Closing the upper end of a 53 x 59 mm ceramic fuse body, this part also holds a contact blade and gives the puller its lug, which takes 200 N forwards. From the body's axis, with y to the rear, it mates with a 25 x 6 mm round-edged blade at y = 3, staked in from both sides; four 3.5 mm screws at x = ±20.5, y = ±23.5, whose holes in the ceramic scatter by 1%; a pressed-in cup of 5.56 mm diameter at y = -16.5; and a plastic stem at y = -25, 4.4 x 1.7 mm, whose barb reaches x = -4.8 and must pass in once and then be caught. The puller needs a seat at y = -32.5, a shoulder 22 mm wide there and 25 mm at its root, a 6 mm neck, an end 9 to 11 mm beyond the seat and 2.5 mm overall thickness; 200,000 are made yearly.

One stamping in 2 mm 5052-H32 aluminium makes plate and lug together, so the lug needs no joint of its own. The 6 mm neck carries 200 / 12 = 17 MPa. A rib pressed up by 0.5 mm brings the lug to 2.5 mm overall.

The blade's slot has 0.1 mm of play a side, and its round ends are countersunk by 0.5 mm so that the outer stakes finish flush. Screw holes of 4.3 mm leave 0.4 mm all round for the ceramic's scatter. The cup's port is 5.5 mm, a 0.06 mm press fit, with its edge broken for the bend under the cup's flange.

The stem's slot runs from x = -2.8 to 5.6. The stem goes in 2.4 mm to the right, then moves to the centre, where the barb lies 2 mm under solid plate. Two shallow ribs flank the blade.

The model, in CadQuery:

```python
"""Top plate."""

import cadquery as cq

BLADE_W = 25
BLADE_T = 6
LUG_SEAT = 48
LUG_H = 9.5
SEAT_ROOT, SEAT_W, NECK_W, NECK_L, LUG_W = 25, 22, 6, 3, 9.5
BLADE_Y = 3
PLATE_W, PLATE_D, PLATE_R, PLATE_T = 51, 57, 5, 2
LUG_R, SEAT_R = 0.6, 1
RIB_X, RIB_L, RIB_W, RIB_H = 13.5, 28, 2.5, 0.4
LUG_RIB_W, LUG_RIB_H, LUG_RIB_FROM = 2, 0.5, -31
SLOT_PLAY, SLOT_SINK = 0.1, 0.5  # a side, round the blade; the slot's ends are countersunk for the stakes
PORT_Y, PORT_D, PORT_SINK = -16.5, 5.5, 0.35  # takes the cup; the sink breaks the edge under its flange
STEM_Y, KEY_LEFT, KEY_RIGHT, KEY_W = -25, -2.8, 5.6, 2  # the flag's slot runs on to the right to let its barb in
SEAT_Y = BLADE_Y + BLADE_W / 2 - LUG_SEAT
LUG_END = SEAT_Y - LUG_H
RIBS = [(-RIB_X, 0, RIB_L, RIB_W, RIB_H), (RIB_X, 0, RIB_L, RIB_W, RIB_H),
        (0, LUG_END, 2 * (LUG_RIB_FROM - LUG_END), LUG_RIB_W, LUG_RIB_H)]
SCREW_X, SCREW_Y = 20.5, 23.5
CLEAR_D = 4.3
SCREWS = [(i * SCREW_X, j * SCREW_Y) for i in (-1, 1) for j in (-1, 1)]
EDGE_Y = (BLADE_W - BLADE_T) / 2  # from the blade's middle to the centre of a round edge
EDGES = [(0, BLADE_Y - EDGE_Y), (0, BLADE_Y + EDGE_Y)]
SINK_R = BLADE_T / 2 + SLOT_PLAY + SLOT_SINK


def rounded(corners, height):
    """A prism from corners that each have a radius."""
    body = cq.Workplane("XY").polyline([c[:2] for c in corners]).close().extrude(height)
    for x, y, r in corners:
        body = body.edges(cq.selectors.NearestToPointSelector((x, y, height / 2))).fillet(r)
    return body


def plate_outline():
    """Corners of an end plate with its T-shaped lug: x, y, radius."""
    half = [(PLATE_W / 2, PLATE_D / 2, PLATE_R), (PLATE_W / 2, -PLATE_D / 2, PLATE_R),
            (SEAT_ROOT / 2, -PLATE_D / 2, SEAT_R), (SEAT_W / 2, SEAT_Y, LUG_R), (NECK_W / 2, SEAT_Y, LUG_R),
            (NECK_W / 2, SEAT_Y - NECK_L, LUG_R), (LUG_W / 2, SEAT_Y - NECK_L, LUG_R), (LUG_W / 2, LUG_END, LUG_R)]
    return half + [(-x, y, r) for x, y, r in reversed(half)]


def key_outline():
    """Corners of the flag's slot."""
    front, rear = STEM_Y - KEY_W / 2, STEM_Y + KEY_W / 2
    return [(KEY_LEFT, front, 0.3), (KEY_RIGHT, front, 0.9), (KEY_RIGHT, rear, 0.9), (KEY_LEFT, rear, 0.3)]


def ribbed_sheet(corners):
    """Sheet of the given outline with the ribs pressed up in it."""
    sheet = rounded(corners, PLATE_T)
    for x, y, length, width, height in RIBS:
        rib = (
            cq.Workplane("XY", origin=(x, y, 0))
            .slot2D(length + 2 * height, width + 2 * height, 90)
            .extrude(height, taper=45)
        )
        sheet = sheet.union(rib.translate((0, 0, PLATE_T))).cut(rib)
    return sheet.intersect(rounded(corners, 2 * PLATE_T))


flag_slot = True

blade_slot = (
    cq.Workplane("XY", origin=(0, BLADE_Y, 0))
    .slot2D(BLADE_W + 2 * SLOT_PLAY, BLADE_T + 2 * SLOT_PLAY, 90)
    .extrude(PLATE_T)
)
screw_holes = cq.Workplane("XY").pushPoints(SCREWS).circle(CLEAR_D / 2).extrude(PLATE_T)

plate = ribbed_sheet(plate_outline()).cut(blade_slot).cut(screw_holes)
if flag_slot:
    plate = plate.cut(rounded(key_outline(), PLATE_T))

result = (
    plate.copyWorkplane(cq.Workplane("XY", origin=(0, 0, PLATE_T)))
    .pushPoints([(0, PORT_Y)])
    .cskHole(PORT_D, PORT_D + 2 * PORT_SINK, 90)
    .pushPoints(EDGES)
    .cskHole(BLADE_T + 2 * SLOT_PLAY, 2 * SINK_R, 90)
)
```
